A plug-on surge arrester reaches into a transformer bushing with a round copper probe. We need the insulating nose that carries on from the probe's end, guides it into the bushing's spring contact and puts out the small arc drawn on parting.

Positions run from the copper's flat end face.

- Copper: 12.7 mm across. The contact fingers must slide from copper to nose without a step.
- Tip: 47 to 55 mm from the face. It arrives on a long stick, slightly out of line.
- Support: a 6 mm glass-fibre pin on the axis, ending at 48.5 mm. It has two round grooves, 5 mm across at the bottom, at 34.5 to 36.5 and 40.5 to 42.5 mm.
- Assembly: turning the nose by hand screws the pin into the copper.
- Pull towards the tip: at most 890 N.
- Surroundings: silicone grease, damp, 15.2 kV to earth.
- Quantity: 20,000 a year.

The arc decides the material. Acetal gives off gas when an arc burns its surface, which helps to put the arc out.

At 20,000 a year it is injection moulded straight onto the pin, so there is no bore to drill. Acetal fills the pin's two grooves and locks the nose lengthwise. The rings bear on 2 × π/4 × (6² − 5²) = 17 mm², so 890 N, shared evenly, gives about 52 MPa, under acetal's yield of roughly 65 MPa. Round grooves don't stop turning; only the shrinkage grip does, so the hand-tightening torque has to be tested.

The body is 12.7 mm across, flush with the copper, and 52 mm long. That leaves 2.5 to 3.85 mm of acetal round the pin and 3.5 mm over its end, thin enough to mould without large voids. The last 9 mm taper towards 10 mm, with a 2 mm radius at the tip, so that a slightly misaligned nose slides into the contact.

CAD program (build123d, mm):

```python
"""Arc follower."""

from build123d import *

PROBE_D = 12.7
FOLLOWER_L = 52
TIP_D = 10
TIP_L = 9
TIP_EDGE = 2
PIN_D = 6
PIN_GRIP = 22
PIN_COVER = 3.5
PIN_L = PIN_GRIP + FOLLOWER_L - PIN_COVER
PIN_GROOVES, PIN_GROOVE_W, PIN_GROOVE_D = (6, 12), 2, 5  # from the pin's tip
CHAMFER = 0.5


def turned(points, axis=Axis.Z):
    """The solid of an outline in the XZ plane, turned about the axis."""
    with BuildPart() as solid:
        with BuildSketch(Plane.XZ):
            Polygon(*points, align=None)
        revolve(axis=axis)
    return solid.part


def rod(d, z0, z1):
    return Solid.make_cylinder(d / 2, z1 - z0, Plane.XY.offset(z0))


def band(bore, d, z0, z1):
    return rod(d, z0, z1) - rod(bore, z0, z1)


def make_follower_pin():
    """Along z, the probe's end at 0."""
    tip = PIN_L - PIN_GRIP
    with BuildPart() as pin:
        add(rod(PIN_D, -PIN_GRIP, tip))
        chamfer(pin.edges().sort_by(Axis.Z)[0], CHAMFER)
        for groove in PIN_GROOVES:
            add(band(PIN_GROOVE_D, PIN_D, tip - groove - PIN_GROOVE_W, tip - groove), mode=Mode.SUBTRACT)
    return pin.part


def follower_outside():
    with BuildPart() as follower:
        add(turned([(0, 0), (PROBE_D / 2, 0), (PROBE_D / 2, FOLLOWER_L - TIP_L), (TIP_D / 2, FOLLOWER_L), (0, FOLLOWER_L)]))
        fillet(follower.edges().sort_by(Axis.Z)[-1], TIP_EDGE)
    return follower.part


with BuildPart() as follower:
    add(follower_outside())
    add(make_follower_pin(), mode=Mode.SUBTRACT)

result = follower.part
```
